- Joins the left front landing leg of a drone to its centre frame.
- Datum: a point on the underside of the frame's deck; x forward, y outward, z up.
- Frame: M6 threads above the deck at x = -48 and x = 45, both at y = 0.6. The frame's outer face is at y = 18.6, and nothing should stick out beyond it.
- Leg: aluminium tube, 25 by 2 mm, its top centred at (0, 0, -8). Going down it runs 22.4° forward and 4.8° outward. A 6 mm hole crosses it from front to back, 26 mm down from its top.
- The leg must stay in when the aircraft lifts off, and come away for repair of the frame above.
- Load: 1,500 N up the leg on a hard landing.
- Weather and spray.
- 60 a year.

The leg leaves the deck at a compound angle, while the frame offers two threads in a flat face. I mill both from one 6061 block: a 6 mm flange, 111 mm long, and below it a socket 34 mm wide. That width ends level with the frame's outer face.

The bore is 25.2 mm, which leaves 0.1 mm all round for adhesive, and 2.8 mm of wall at its thinnest. It holds 40 mm of leg. The tube's end stands on the floor of the bore, so a landing presses on 144 mm² with about 10 MPa and doesn't load the bond. The leg's slant also pushes the flange sideways with 580 N. The two M6 screws hold that by friction: at 5 kN each and a coefficient of 0.15, they hold 1,500 N. Because the bore is tilted, the floor thins to about 3 mm at one edge.

A cross hole for an M5 bolt, 26 mm down the leg, keeps the tube in if the bond lets go. The flange holes are 7 mm for M6 screws, which gives a welded frame a little room to line up. Undoing them frees the centre frame without touching the bond.

The model, in CadQuery:

```python
"""Left front leg socket, drawn from the centre frame's origin: the brief's datum is at (302, 186.4, -35.3) here, with the same axes."""

import math
import cadquery as cq

Y, Z = cq.Vector(0, 1, 0), cq.Vector(0, 0, 1)
CLEAR = {3: 3.4, 4: 4.5, 5: 5.5, 6: 6.6}  # ISO 273 clearance holes
FRAME_Z, FRAME_PITCH = 662, 10
BEAM_H = 66
FLANGE_Y = 187
SHEET = 2.28
DECK_UNDER = -BEAM_H / 2 - SHEET
LEG_BOLT_X = (254, 347)
SKID_D = 25
SKID_Y = 230
SPLAY = 4.5
SKID_CORNER, LEG_TOP_X = 412, 302
SOCKET_FLANGE, SOCKET_HALF, SOCKET_DEPTH, SOCKET_BOLT = 6, 17, 40, 26


def cos(degrees):
    return math.cos(math.radians(degrees))


def at(place, point):
    """A point of a placed piece, in the coordinates that it is placed in."""
    return cq.Vector(*(place * cq.Location(cq.Vector(point))).toTuple()[0])


def way(place, direction):
    return at(place, direction) - at(place, (0, 0, 0))


FRAME = cq.Location(cq.Vector(0, 0, FRAME_Z), cq.Vector(0, 1, 0), FRAME_PITCH)
SKID = cq.Location(cq.Vector(0, SKID_Y, SKID_D / 2), cq.Vector(1, 0, 0), SPLAY)


def leg():
    """The top of a leg, and the way down it, in the skid's own plane."""
    top = at(FRAME, (LEG_TOP_X, 0, DECK_UNDER - SOCKET_FLANGE - 2))
    top = cq.Vector(top.x, 0, (top.z - SKID_D / 2) / cos(SPLAY))
    return top, (cq.Vector(SKID_CORNER, 0, 0) - top).normalized()


def leg_in_frame():
    """The top of a leg, the way down it, and the way of its cross bolt, in the centre frame."""
    skid, (top, down) = FRAME.inverse * SKID, leg()
    down = way(skid, down)
    return at(skid, top), down, down.cross(Y).normalized()


def rod(d, start, axis, length):
    return cq.Workplane(cq.Plane(origin=start, normal=axis)).circle(d / 2).extrude(length)


def leg_socket():
    top, down, across = leg_in_frame()
    mouth, under = top + down * SOCKET_DEPTH, DECK_UNDER - SOCKET_FLANGE
    lips = [mouth + across * half for half in (-SOCKET_HALF, SOCKET_HALF)]
    roots = [lip + down * ((under - lip.z) / down.z) for lip in lips]
    x0, x1, middle = LEG_BOLT_X[0] - 9, LEG_BOLT_X[1] + 9, (top.y + mouth.y) / 2
    socket = (
        cq.Workplane("XZ", origin=(0, middle, 0))
        .polyline([
            (x0, DECK_UNDER), (x0, under), (roots[0].x, under), *[(lip.x, lip.z) for lip in lips],
            (roots[1].x, under), (x1, under), (x1, DECK_UNDER),
        ])
        .close()
        .extrude(SOCKET_HALF, both=True)
    )
    for corners, radius in ((roots, 6), (lips, 2)):
        for corner in corners:
            edge = cq.selectors.NearestToPointSelector((corner.x, middle, corner.z))
            socket = socket.edges("|Y").edges(edge).fillet(radius)

    socket = socket.cut(rod(SKID_D + 0.2, top, down, SOCKET_DEPTH + 5))
    socket = socket.cut(rod(CLEAR[5], top + down * SOCKET_BOLT - across * SOCKET_HALF, across, 2 * SOCKET_HALF))
    for x in LEG_BOLT_X:
        socket = socket.cut(rod(7, cq.Vector(x, FLANGE_Y, under), Z, SOCKET_FLANGE))
    return socket


result = leg_socket()
```
